A robot's rear axle beam rocks 2° each way on a steel pin, so that all four wheels stay on the floor. Two of these line the pivot, one from each end of its block.

- Block: 20 mm bore, 112 mm long, mouths chamfered 0.6.
- Pin: 15.96 mm diameter, smooth.
- The beam's side walls are 116 mm apart, with the block midway between them.
- Weight on the pivot: 600 N at rest, 1,200 N over a floor joint.
- The casters' axles lie 170 mm below the pin and trail up to 40 mm behind or ahead of the block's middle, so the two don't share the load evenly.
- Endwise: up to 400 N when the casters meet an obstacle.
- The pivot is hidden and gets no grease. Floor dust reaches it.
- Annual need: 40.

Slow rocking, no grease and some dust suggest a plastic that slides dry on steel, so I turn it from acetal bar. Seat and bore are cut in one chucking and stay concentric.

At 20 mm long, the two have their middles 92 mm apart. With the casters trailing 40 mm, the nearer one carries 1,200 × (46 + 40) / 92 = 1,120 N over a floor joint, or 1,120 / (16 × 20) = 3.5 MPa. An obstacle's 400 N, 170 mm below the pin, can add 400 × 170 / 92 = 740 N, which makes 5.8 MPa for a moment. Acetal bears both at so slow a rocking. The seat is 20.08 mm, a press fit in the 20 mm bore, with a 0.5 mm lead-in. Pressing can close the bore by as much as the 0.08, so I turn that to 16.1: at least 0.06 mm of play is left on the pin.

A flange keeps the beam's steel wall off the block. There is 2 mm on each side; the flange takes 1.6 and leaves 0.4 for free movement. At 28 mm across it spreads 400 N over about 410 mm², or 1 MPa.

The model, in OpenSCAD:

```openscad
// Pivot bush.

$fn = 96;

PIN_D = 16;
BUSH_D = 20;
BUSH_L = 20;
BUSH_FLANGE = [28, 1.6];

BUSH_BORE = PIN_D + 0.1;
BUSH_SEAT = BUSH_D + 0.08;

bore = BUSH_BORE / 2;
seat = BUSH_SEAT / 2;
flange = BUSH_FLANGE[0] / 2;

// Revolves a (radius, z) outline about z.
module turned(profile) {
    rotate_extrude()
        polygon(profile);
}

turned([
    [bore, -BUSH_L],
    [seat - 0.5, -BUSH_L],
    [seat, 1 - BUSH_L],
    [seat, 0],
    [flange, 0],
    [flange, BUSH_FLANGE[1]],
    [bore, BUSH_FLANGE[1]]
]);
```
